Please close the outer end of a robot's wheel-bearing housing. The datum is the housing's end face, on the axle's centre line.

The face is 36 mm across. The outer bearing lies flush with it: the outer ring is 16 mm in diameter with a land from 13.6 mm outward, and the inner ring is 10.6 mm and turns. A 10.4 mm axle collar turns through the opening. The wheel hub's 20 mm boss, also turning, begins 4 mm out.

Two M3 threads, 7 mm deep, lie opposite each other on a 26 mm circle. On the same circle, 45° from them, are four motor screws that a 2.5 mm key must reach with the bearings still shut in.

Outward thrust is up to 76 N, when the laden robot slides sideways on one wheel. Carpet fibres must be kept from the bearing. We fit 60 a year.

The cap must hold the outer ring and touch nothing that turns. It is a 36 mm disc, turned from 6061 bar and then drilled, since nearly every face is round about one axis.

A recess 14 mm across and 0.5 mm deep leaves a rim that bears on the outer ring and stays off the shield and inner ring. The 11 mm bore leaves 0.3 mm round the collar. That narrow gap keeps most fibres out without the drag of a rubbing seal, though it isn't a true seal.

At 2.5 mm thick the cap ends 1.5 mm short of the hub. Its two screws share the 76 N, 38 N each, which is little for M3. Four more 3.4 mm holes let the key through to the motor's screws.

CAD program (build123d, mm):

```python
"""Bearing cap. Bears on the outer ring only; its narrow gap round the collar keeps fibres out."""

from math import cos, radians, sin
from build123d import *

M3_CLEAR = 3.4
KEY_HOLE = 3.4  # lets a 2.5 key through rim, hub and cap to the motor's screws
MOTOR_CIRCLE = 26
NOSE_D = 36
CAP_T = 2.5
CAP_BORE = 11
CAP_RECESS_D = 14
CAP_RECESS = 0.5


def circle_of(diameter, count, start=0):
    return [(diameter / 2 * cos(radians(start + 360 * k / count)), diameter / 2 * sin(radians(start + 360 * k / count))) for k in range(count)]


def half_section(*points):
    """Radius and height of a piece that is turned about z."""
    with BuildSketch(Plane.XZ) as section:
        Polygon(*points, align=None)
    return section.sketch


MOTOR_SCREWS = circle_of(MOTOR_CIRCLE, 4, 45)
CAP_SCREWS = circle_of(MOTOR_CIRCLE, 2)

r = NOSE_D / 2
with BuildPart() as cap:
    revolve(half_section((CAP_RECESS_D / 2, 0), (r, 0), (r, CAP_T), (CAP_BORE / 2, CAP_T), (CAP_BORE / 2, CAP_RECESS), (CAP_RECESS_D / 2, CAP_RECESS)), Axis.Z)
    with Locations(*CAP_SCREWS):
        Hole(M3_CLEAR / 2)
    with Locations(*MOTOR_SCREWS):
        Hole(KEY_HOLE / 2)

result = cap.part
```
